- Supports the left end of a snake robot's front axle and shields the wheel's outer side.
- Datum: axle centre on this part's inner face; x forward, z up.
- Axle: ends 0.2 mm short of the face, with an M4 thread. A 12 mm spacer round it touches the face and presses on the wheel bearing.
- Above, a plastic wing ends against the face from x -25 to 1, z 37 to 44. It has 2.5 mm pilot holes at x -14 and -4, z 40.5.
- The tyre has a 35 mm radius, and its rim ends 2 mm inside the face. It must meet obstacles and floor first.
- Behind x -55 the next wheel swings past.
- Load: 56 N sideways at the axle, as its far end takes the other half of a push.
- Two a year.

A plain plate does both jobs. It is 80 x 59 mm and 6 mm thick, and runs from 49 mm behind the axle to 31 mm ahead. The tyre therefore stands 4 mm ahead of it and 22 mm below.

A 4.5 mm hole takes the axle's M4 screw, which clamps plate, spacer and bearing together. Two 3.2 mm holes above take tapping screws into the wing.

The side push bends the plate most when it acts outward, and then at the line of the two upper screws. Counting only the 26 mm of plate over the wing, less their holes, 56 × 40.5/(19.6 × 6²/6) = 19 MPa, under half of the 45 MPa or so that PETG bears. I print it in PETG flat on its inner face, so that this stress runs along the layers. The 10 mm corners and 2 mm outer bevel leave little to snag. The outside has a panel sunk 1 mm.

The screws are the weak point: the push levers on them with about 350 N each, which needs a test.

The part in CadQuery (millimetres):

```python
"""Left side plate, mirrored from the right one: x points backward, y up and z outward, with the axle at (-5, -15)."""

import cadquery as cq

CLEAR = {2: 2.2, 2.5: 2.7, 3: 3.4, 4: 4.5}
HEAD_AXLE_X = 5
HEAD_DROP = 15
HEAD_NOSE = 36
SIDE_X, SIDE_Z, SIDE_T, SIDE_R = (-44, HEAD_NOSE), (-28, 31), 6, 10
SIDE_SCREWS = [(-9, 25.5), (1, 25.5)]


def make_right_side_plate():
    """Inner face on z = 0; x forward and y up."""
    size, middle = (SIDE_X[1] - SIDE_X[0], SIDE_Z[1] - SIDE_Z[0]), (sum(SIDE_X) / 2, sum(SIDE_Z) / 2)
    plate = (
        cq.Workplane("XY")
        .center(*middle)
        .rect(*size)
        .extrude(SIDE_T)
        .edges("|Z")
        .fillet(SIDE_R)
        .faces(">Z")
        .edges()
        .chamfer(2)
    )
    panel = (  # sunk panel
        cq.Workplane("XY", origin=(*middle, SIDE_T - 1))
        .rect(size[0] - 16, 18)
        .extrude(1)
        .edges("|Z")
        .fillet(3)
    )
    screws = cq.Workplane("XY").pushPoints(SIDE_SCREWS).circle(1.6).extrude(SIDE_T)
    axle = cq.Workplane("XY").center(HEAD_AXLE_X, -HEAD_DROP).circle(CLEAR[4] / 2).extrude(SIDE_T)
    return plate.cut(panel).cut(screws).cut(axle)


result = make_right_side_plate().mirror("YZ")
```
